The motor that turns a robot's gripper flange drives a 72-tooth wheel (module 2, 20°), 110 mm to the side of its own axis. We need the gear on the motor's shaft. Depths run down from the motor's mounting face: the shaft is Ø22 and ends at 55 mm, with an M6 thread 26 mm deep in its end and a key, 8 mm wide and 3 mm proud, from 11 to 36.5 mm. The wheel's teeth lie between 55 and 75 mm, and the housing's floor is at 85 mm. Gear and motor go in together through a Ø90 opening. The motor gives 23 N m at peak and runs at up to 3,100 rpm, in grease, starting and stopping in both directions. One per robot, 150 a year.

The centre distance asks for 2 × 110 / 2 − 72 = 38 teeth. Their tip diameter of 80 mm passes the Ø90 opening.

The awkward point is depth: the wheel begins just where the shaft ends. So the gear is a cup. A Ø40 sleeve with a keyway grips the shaft from 6 to 55 mm, and the teeth follow from 53 to 77 mm, 2 mm past the wheel on either side. A 13 mm floor across the bore rests on the shaft's end, and an M6 screw pulls it tight, its head sunk in a Ø12 recess.

The keyway is blind, so a Ø29.6 relief at its inner end gives the cutting tool somewhere to run out.

Tooth force is 23 / 0.038 = 605 N, which is little. Speed and reversing call for hard flanks, so it is 16MnCr5, hobbed and case-hardened, with the bore ground. The teeth are thinned by 0.12 mm for running play.

The part in CadQuery (millimetres):

```python
"""J4 pinion."""

import math
import cadquery as cq

SMALL_MOTOR_SHAFT = (22, 55)  # 130 frame
J4_MODULE = 2
J4_PINION = 38
J4_BACKLASH = 0.06
J4_GEARS = (-150, -130)
J4_MOTOR_Z = -75


def section(*corners):
    """A half section with its chamfers drawn out."""
    points = []
    for before, here, after in zip(corners[-1:] + corners[:-1], corners, corners[1:] + corners[:1]):
        p = cq.Vector(here[:2])
        points += [p + (cq.Vector(q[:2]) - p).normalized() * here[2] for q in (before, after)] if len(here) > 2 else [p]
    return [(round(p.x, 4), round(p.y, 4)) for p in points]


def tip(module, teeth):
    return module * (teeth + 2) / 2


def tooth_gaps(module, teeth, backlash, z0, z1):
    """The pieces of metal that the hob takes away, one for each gap."""
    pitch, alpha = module * teeth / 2, math.radians(20)
    base, root, outside = pitch * math.cos(alpha), pitch - 1.25 * module, pitch + 1.1 * module
    involute = lambda a: math.tan(a) - a
    half = lambda r: math.pi / teeth - (math.pi / 2 - backlash) / teeth - involute(alpha) + involute(math.acos(min(base / r, 1)))
    radii = [root + (outside - root) * k / 6 for k in range(7)]
    left, right = ([(r * math.cos(half(r)), side * r * math.sin(half(r))) for r in radii] for side in (1, -1))
    gap = (
        cq.Workplane("XY", origin=(0, 0, z0 - 0.5))
        .moveTo(*right[0])
        .spline(right[1:], includeCurrent=True)
        .lineTo(*left[-1])
        .spline(left[-2::-1], includeCurrent=True)
        .close()
        .extrude(z1 - z0 + 1)
    )
    return [gap.rotate((0, 0, 0), (0, 0, 1), 360 * (k + 0.5) / teeth).val() for k in range(teeth)]


P4 = J4_GEARS[1] + 2 - J4_MOTOR_Z
J4_FACE = J4_GEARS[1] - J4_GEARS[0]
J4_PINION_SECTION = section(
    (6, P4 - J4_FACE - 4), (tip(J4_MODULE, J4_PINION), P4 - J4_FACE - 4, 0.5), (tip(J4_MODULE, J4_PINION), P4, 0.5), (20, P4), (20, -6, 1), (11, -6, 0.6),
    (11, -SMALL_MOTOR_SHAFT[1]), (3.3, -SMALL_MOTOR_SHAFT[1]), (3.3, -68), (6, -68))

wheel = cq.Workplane("XZ").polyline(J4_PINION_SECTION).close().revolve(360, (0, 0), (0, 1))

# keyway: width, reach from the axis, from, to (DIN 6885)
wide, reach, z0, z1 = 8, 14.3, -38, -6
wheel = wheel.cut(
    cq.Workplane("XY", origin=(0, 0, z0)).box(reach, wide, z1 - z0, centered=(False, True, False))
)

# relief: diameter, from, to
diameter, z0, z1 = 29.6, -46, -38
wheel = wheel.cut(cq.Workplane("XY", origin=(0, 0, z0)).circle(diameter / 2).extrude(z1 - z0))

gaps = tooth_gaps(J4_MODULE, J4_PINION, J4_BACKLASH, P4 - J4_FACE - 4, P4)
wheel = wheel.cut(cq.Compound.makeCompound(gaps))

result = wheel
```
